Your part sits on a gearbox shaft and drives round a fixed ring gear to steer a loaded wheel. Heights are from the shaft's shoulder.

- Shaft: 22 mm, 26 long, with a 6 x 6 x 20 parallel key and a circlip groove starting at 21.
- Ring gear: external teeth, module 2, 108 teeth, 20°, from height 5 to 28. Centre distance 138.
- Four M6 hexagon heads stand round the shaft on a 70 mm circle, up to height 1. They are tightened before your part goes on.
- A vehicle plate covers everything from height 31.

Peak torque is 109 N m, in both directions, and there must be no play on the shaft, since the wheel's angle depends on it. The teeth are open to dust and greased by hand. We build 600 a year, with an oven for fitting.

The centre distance gives the teeth: 2 x 138 / 2 - 108 = 30, with 64 mm over the tips. Peak tooth force is 109 / 0.030 = 3.6 kN. On a 21 mm face that is about 240 MPa at the root, a load for case-hardened 16MnCr5, hobbed and then ground.

A key alone would work loose under reversing torque. The bore is ground 0.03 mm under the shaft and the pinion is shrunk on at 200 °C, its tempering heat, which opens the bore by about 0.045. The grip passes some 200 N m, and the keyway is a back-up.

The bolt heads reach in to 29 mm from the axis, under the 32 mm tips. So the teeth start at height 5, and below them is a plain 46 mm hub. At the top a recess 39 mm wide and 5 deep takes the circlip. The pinion ends at height 26, leaving 5 mm to the vehicle plate.

CAD program (CadQuery, mm):

```python
"""Steering pinion. z is the height above the floor: the shaft's shoulder, the brief's height 0, lies at z = 229."""

import math
import cadquery as cq


class Gear:
    def __init__(self, module, teeth):
        self.module = module
        self.teeth = teeth

    @property
    def pitch(self):
        return self.module * self.teeth

    @property
    def tip(self):
        return self.pitch + 2 * self.module

    @property
    def backlash(self):
        """What each gear's teeth are thinned by: room for the centres' errors and for the quench."""
        return max(0.04 * self.module, 0.06)


class Key:
    """DIN 6885 A, with the depths of its keyways in shaft and hub."""

    def __init__(self, b, length, in_shaft, in_hub):
        self.b = b
        self.length = length
        self.in_shaft = in_shaft
        self.in_hub = in_hub


def polar(r, angle):
    return r * math.cos(math.radians(angle)), r * math.sin(math.radians(angle))


PRESS = 0.03
KEY_6 = Key(6, 20, 3.5, 2.8)
PINION_GEAR = Gear(2, 30)
RING_LOW = 234
GEARBOX_SHAFT = 22
PINION_LOW, PINION_TOP, PINION_FLOOR, PINION_HUB, PINION_RECESS = 229, 255, 250, 46, 39
PINION_OUTSIDE = [(PINION_HUB, PINION_LOW, 0.5), (PINION_HUB, RING_LOW), (PINION_GEAR.tip, RING_LOW, 0.5), (PINION_GEAR.tip, PINION_TOP, 0.5)]
PINION_BORE = GEARBOX_SHAFT - PRESS  # ground to suit its shaft, and shrunk on at 200 C, its tempering heat: the grip alone passes 200 N m against a peak of 109, and the key only backs it up
PINION_INSIDE = [(PINION_BORE, PINION_LOW, 0.5), (PINION_BORE, PINION_FLOOR, 0.3), (PINION_RECESS, PINION_FLOOR), (PINION_RECESS, PINION_TOP, 0.3)]


def chamfered(corners):
    """The (radius, z) points of a closed half section whose corners are (diameter, z[, chamfer])."""
    points, out = [cq.Vector(c[0] / 2, c[1]) for c in corners], []
    for k, (corner, p) in enumerate(zip(corners, points)):
        ends = [p + (q - p).normalized() * corner[2] for q in (points[k - 1], points[(k + 1) % len(points)])] if len(corner) > 2 else [p]
        out += [(e.x, e.y) for e in ends]
    return out


def tooth_arcs(gear):
    """Three-point arcs round an involute gear of 20 degrees, with a tooth on +x."""
    m, r, alpha = gear.module, gear.pitch / 2, math.radians(20)
    base, step = r * math.cos(alpha), 360 / gear.teeth
    thick = math.pi * m / 2 - gear.backlash
    involute = lambda a: math.tan(a) - a
    half = lambda at: math.degrees(thick / (2 * r) + involute(alpha) - involute(math.acos(min(base / at, 1))))
    low, top, root = r - 0.95 * m, r + 1.1 * m, r - 1.25 * m
    flank = [(at, half(at)) for at in (low, (low + top) / 2, top)]
    tooth = [[(at, -a) for at, a in flank], [(top, -half(top)), (top, 0), (top, half(top))], flank[::-1], [flank[0], (root, step / 2), (low, step - half(low))]]
    return [[polar(at, k * step + a) for at, a in arc] for k in range(gear.teeth) for arc in tooth]


def tooth_gaps(gear, low, top):
    arcs = tooth_arcs(gear)
    outline = cq.Workplane("XY", origin=(0, 0, low)).circle(gear.tip / 2 + gear.module).moveTo(*arcs[0][0])
    for _, middle, end in arcs:
        outline = outline.threePointArc(middle, end)
    return outline.close().extrude(top - low)


def hub_keyway(key, bore, low, top):
    return cq.Workplane("XY", origin=(0, 0, low)).box(bore / 2 + key.in_hub, key.b, top - low, centered=(False, True, False))


pinion = (
    cq.Workplane("XZ")
    .polyline(chamfered(PINION_OUTSIDE + PINION_INSIDE[::-1]))
    .close()
    .revolve(360, (0, 0, 0), (0, 1, 0))
    .cut(hub_keyway(KEY_6, GEARBOX_SHAFT, PINION_LOW, PINION_FLOOR))
    .cut(tooth_gaps(PINION_GEAR, RING_LOW, PINION_TOP))
)

result = pinion
```
